On each end carriage of a rail-mounted bridge, a chain guard and an encoder's torque arm need something to bolt to. Their bolts sit below the wheel box, a welded steel box with a flat upright side wall 186 mm high. I'd like one part for all three places on a carriage, 72 a year.

From the wall's lower edge, the two guard bolts are 90 mm down and the encoder bolt 30 mm down. All are M8, square to the wall, and put in from outside with no access for a nut behind. The seat for the encoder arm and the guard's spacers is 12 mm out from the wall. Someone leaning on the guard's end puts 860 N on one bolt, toward the wheel. Expect damp and ammonia.

This is a strap that hangs from the box wall with a tapped hole near its lower end. Flat bar 12 mm thick puts the seat at the right distance and gives an M8 thread 12 mm of depth, so no nut is needed.

The worst load is 860 N at 90 mm below the wall's edge: 77 N m, or 81 MPa across a 40 x 12 mm section. S235 takes that and welds to the box.

The hole is 14 mm from the end of a 150 mm length. That leaves 46 mm on the wall to weld at the guard bolts and 106 mm at the encoder, so one length serves all three places. The bar is sawn, drilled and tapped. Once welded on, it is painted with the carriage against damp and ammonia, with the thread kept free of paint.

The model, in build123d:

```python
"""Carriage tab. Z is up and X is square to the box wall. The origin is in the tapped hole at mid-thickness: 90 mm below the wall's lower edge at the guard bolts, 30 mm at the encoder."""

from functools import cache
from build123d import *

def flat(w, h):
    return {"type": "rect", "w": w, "h": h}


TAB = flat(12, 40)
TAB_L = 150
TAB_HOLE = 14
PLANES = {"X": Plane.YZ, "Y": Plane.ZX, "Z": Plane.XY}
CUT = Mode.SUBTRACT


def both(half):
    return (-half, half)


def mirrored(points):
    return [*points, *[(-u, v) for u, v in reversed(points)]]


def boss(d, axis, start, end, at=((0, 0),), mode=Mode.ADD):
    """Cylinders along an axis; at is on the next two axes (X: y, z; Y: z, x; Z: x, y)."""
    with BuildSketch(PLANES[axis].offset(start), mode=Mode.PRIVATE) as outline:
        with Locations(*at):
            Circle(d / 2)
    extrude(outline.sketch, end - start, mode=mode)


def holes(d, axis, start, end, at=((0, 0),)):
    boss(d, axis, start, end, at, CUT)


def stock(section, axis, start, end):
    """A length of a stock section."""
    kind, w, h, wall = section["type"], section.get("w"), section.get("h"), section.get("wall")
    with BuildSketch(PLANES[axis].offset(start), mode=Mode.PRIVATE) as outline:
        if kind == "rect":
            Rectangle(w, h)
        elif kind == "box":
            RectangleRounded(w, h, section["r"])
            RectangleRounded(w - 2 * wall, h - 2 * wall, section["r"] - wall, mode=CUT)
        elif kind == "tube":
            Circle(section["d"] / 2)
            Circle(section["d"] / 2 - wall, mode=CUT)
        elif kind == "angle":
            Polygon((0, 0), (w, 0), (w, wall), (wall, wall), (wall, h), (0, h), align=None)
        else:
            Polygon(*mirrored([(w / 2, 0), (w / 2, h), (w / 2 - wall, h), (w / 2 - wall, wall)]), align=None)
    extrude(outline.sketch, end - start)


@cache
def make_carriage_tab():
    with BuildPart() as p:
        stock(TAB, "Z", -TAB_HOLE, TAB_L - TAB_HOLE)
        holes(8, "X", *both(TAB["w"] / 2))
    return p.part


result = make_carriage_tab()
```
